- Job: close the front opening of a robot vacuum's bumper, and let infrared out and back to a sensor behind it, while looking dark.
- Datum: the bumper's outer face at the opening's centre.
- Opening: 30.9 × 12.7 mm, corners R1.95. The bumper's skin is 1.8 mm thick, bowed to 900 mm radius in plan, and leans back 2.5 degrees.
- Behind: a light baffle stands 5.9 mm from the datum, and comes 2.5 mm closer when the bumper is pushed in.
- Loads: light knocks against furniture, which push it inward.
- It must not stand proud of the bumper.
- Environment: indoors, -10 to 45 °C, dust and wiping.
- 50,000 a year.

The pane must pass infrared, look dark and survive knocks, so it is moulded in a tinted, infrared-passing grade of PC.

It is 30.6 × 12.4 mm, which leaves 0.15 mm all round in the opening. Its face follows the bumper's bow and lean, 0.1 mm below the surface, so walls and upright legs meet the bumper first. A corner, or a thin level rail at the pane's height, can still strike the pane: the bow falls back 0.13 mm from the centre to the opening's ends.

A flange 1.6 mm wider on every side lies behind the skin. It gives a hidden bonding face and a place for the gate. A knock could push the pane inward only by breaking that bond, so the bond must run all round.

The back is hollowed to leave 1.4 mm in the middle, for less loss of light and a wall close to the flange's 1.1 mm. The flange ends 2.9 mm behind the bumper's face. The baffle comes to about 3.4 mm, so the two stay apart at full travel.

The part in build123d (millimetres):

```python
"""Front window, drawn where it sits in the robot: the origin is on the floor under the robot's middle, z is up and the bumper faces -y. The brief's datum is at (0, -128.26, 19.5)."""

import math
from build123d import *

SIDES = (1, -1)  # left, right
DRAFT = 0.6
CUT = Mode.SUBTRACT
BODY = (114, -129, 129, 48, 14, 900, 360)
SKIN = 1.8
SIDE_DRAFT = 2.5
Z_BUMPER = 2.5
Z_BUMPER_TOP = 31.2
WINDOW_W = 30.6
WINDOW_H = 12.4
WINDOW_Z = 19.5
CORNER_WINDOW_L, CORNER_WINDOW_Y = 31.2, -98.6  # seen from the side


def polar(r, degrees, x=0, y=0):
    return (x + r * math.cos(math.radians(degrees)), y + r * math.sin(math.radians(degrees)))


def rects(w, h, r=0, *spots):
    with BuildSketch() as sketch:
        with Locations(*(spots or [(0, 0)])):
            RectangleRounded(w, h, r) if r else Rectangle(w, h)
    return sketch.sketch


def corner_centre(outline, way):
    half, nose, tail, front_r, rear_r, front_bow, rear_bow = outline
    end, r, bow = (nose, front_r, front_bow) if way < 0 else (tail, rear_r, rear_bow)
    return half - r, end - way * (bow - math.sqrt((bow - r) ** 2 - (half - r) ** 2))


def plan(outline, inset=0):
    """Straight sides, round corners, bowed front and rear."""
    half, nose, tail, front_r, rear_r, front_bow, rear_bow = outline
    with BuildSketch() as sketch:
        with BuildLine():
            for way, end, r, bow in ((-1, nose, front_r, front_bow), (1, tail, rear_r, rear_bow)):
                x, y = corner_centre(outline, way)
                arc = [polar(r - inset, way * f * math.degrees(math.acos(x / (bow - r))), x, y) for f in (0, 0.5, 1)]
                ThreePointArc(*arc)
                ThreePointArc(*((-u, v) for u, v in arc))
                ThreePointArc(arc[2], (0, end - way * inset), (-arc[2][0], arc[2][1]))
            for s in SIDES:
                Line(*((s * (half - inset), corner_centre(outline, way)[1]) for way in (-1, 1)))
        make_face()
    return sketch.sketch


def column(sketch, z0, z1, taper=DRAFT):
    """The sketch drawn from z0 to z1, narrowing toward z1 by the draft."""
    root = Plane((0, 0, z0), z_dir=(0, 0, z1 - z0))
    solids = [Solid.extrude(face.moved(Pos(0, 0, z0)), (0, 0, z1 - z0)) for face in sketch.faces()]
    if taper:
        solids = [s.draft([f for f in s.faces() if abs(f.normal_at().Z) < 0.5], root, taper) for s in solids]
    return Part(solids)


CORNER_X, CORNER_Y = corner_centre(BODY, -1)
WINDOW_WAYS = [(0, -1, 0), (1, 0, 0), (-1, 0, 0)]


def bumper_layer(inset, z_top=Z_BUMPER_TOP):
    return column(plan(BODY, inset), Z_BUMPER, z_top, SIDE_DRAFT)


def window_prism(k, grow=0, depth=36):
    """Window k (front, left, right), drawn outward through the bumper along its slide."""
    out = Vector(WINDOW_WAYS[k])
    start, width = ((out.X * (CORNER_X + 15), CORNER_WINDOW_Y), CORNER_WINDOW_L) if k else ((0, BODY[1] + 6), WINDOW_W)
    face = Plane((*start, WINDOW_Z), x_dir=(-out.Y, out.X, 0), z_dir=out) * rects(width + 2 * grow, WINDOW_H + 2 * grow, 1.8 + grow)
    return Solid.extrude(face.face(), out * depth)


k = 0

with BuildPart() as pane:
    add((window_prism(k) & bumper_layer(0.1)) - bumper_layer(SKIN + 0.5))
    add((window_prism(k, 1.6) & bumper_layer(SKIN + 0.03)) - bumper_layer(SKIN + 1.1))
    add(window_prism(k, -1.3) & bumper_layer(1.5), mode=CUT)

result = pane.part
```
